- Job: carries the inner ends of three wheel axles on one side of a tracked mower. An outer face, 68.5 mm away, carries their other ends.
- Datum: ground level and the middle axle.
- Middle axle: 88 mm up. End axles: 104 mm up, adjustable from 270 to 326 mm ahead and behind.
- Axles are 19.9 mm in diameter and 75 mm long, with 1 mm chamfers, and sit midway between the two faces. Each end is clamped by an M10 bolt at 25 N m under a 28 mm washer.
- Above is the flat underside of a steel beam, 137 mm up and 320 mm long each way.
- Load here: 0.75 kN upward per axle, and 1.2 kN lengthwise at an end axle from track pull.
- Room: the track's guide horns reach 45 mm above ground; the belt limits the length to 370 mm each way.
- Wet soil and grass. 1,200 a year.

All the interfaces lie in one plane, so this is a flat 4 mm S235 plate, laser cut and welded along its straight 641 mm top edge to the beam.

The end axles get slots 20.5 mm wide whose centres run from 256 to 326 mm. That covers the adjustment, with 14 mm spare inward. The middle axle gets a round 20.5 mm hole. A 28 mm washer still laps each slot edge by 3.75 mm.

The bolt's clamp holds the lengthwise pull: 25 N m on M10 gives about 12.5 kN, and at 0.15 friction that resists 1.9 kN against 1.2 kN. The axle stops short of the plate's far face and is chamfered, so it bears on (75 - 68.5) / 2 - 1 = 2.25 mm of the thickness. The upward load presses there at only 750 / (20 × 2.25) = 17 MPa.

The lower edge is 67 mm up, 22 mm above the horns. The ends are rounded at 31.5 mm radius and stop at 352 mm, which leaves at least 13 mm of metal round each slot's end.

The model, in CadQuery:

```python
"""Inner cheek."""

import cadquery as cq

SIDES = (1, -1)  # the plate's two ends
BEAM_T = 4
BAR_H = 10
BELT_OUT = 5
LUG_H = 11
TREAD_Z = LUG_H + BELT_OUT + BAR_H
IDLER_R = 78
ROLLER_R = 62
IDLER_Z, ROLLER_Z = TREAD_Z + IDLER_R, TREAD_Z + ROLLER_R
BEAM_TOP_Z = 141
BEAM_FOOT_Z = 67
BEAM_END_Y = 352
AXLE_HOLE_D = 20.5
AXLE_SLOT = (256, 326)


def axle_plate(top, shoulder):
    """The face that carries the axles, rounded at both ends, with its slots."""
    end_r = (shoulder - BEAM_FOOT_Z) / 2
    flat = BEAM_END_Y - end_r
    return (
        cq.Workplane("XY", origin=(0, 0, -BEAM_T / 2))
        .moveTo(-flat, BEAM_FOOT_Z)
        .lineTo(flat, BEAM_FOOT_Z)
        .threePointArc((BEAM_END_Y, BEAM_FOOT_Z + end_r), (flat, shoulder))
        .lineTo(flat, top)
        .lineTo(-flat, top)
        .lineTo(-flat, shoulder)
        .threePointArc((-BEAM_END_Y, BEAM_FOOT_Z + end_r), (-flat, BEAM_FOOT_Z))
        .close()
        .pushPoints([(i * sum(AXLE_SLOT) / 2, IDLER_Z) for i in SIDES])
        .slot2D(AXLE_SLOT[1] - AXLE_SLOT[0] + AXLE_HOLE_D, AXLE_HOLE_D)
        .pushPoints([(0, ROLLER_Z)])
        .circle(AXLE_HOLE_D / 2)
    )


result = axle_plate(BEAM_TOP_Z - BEAM_T, BEAM_TOP_Z - 2 * BEAM_T - 3).extrude(BEAM_T)
```
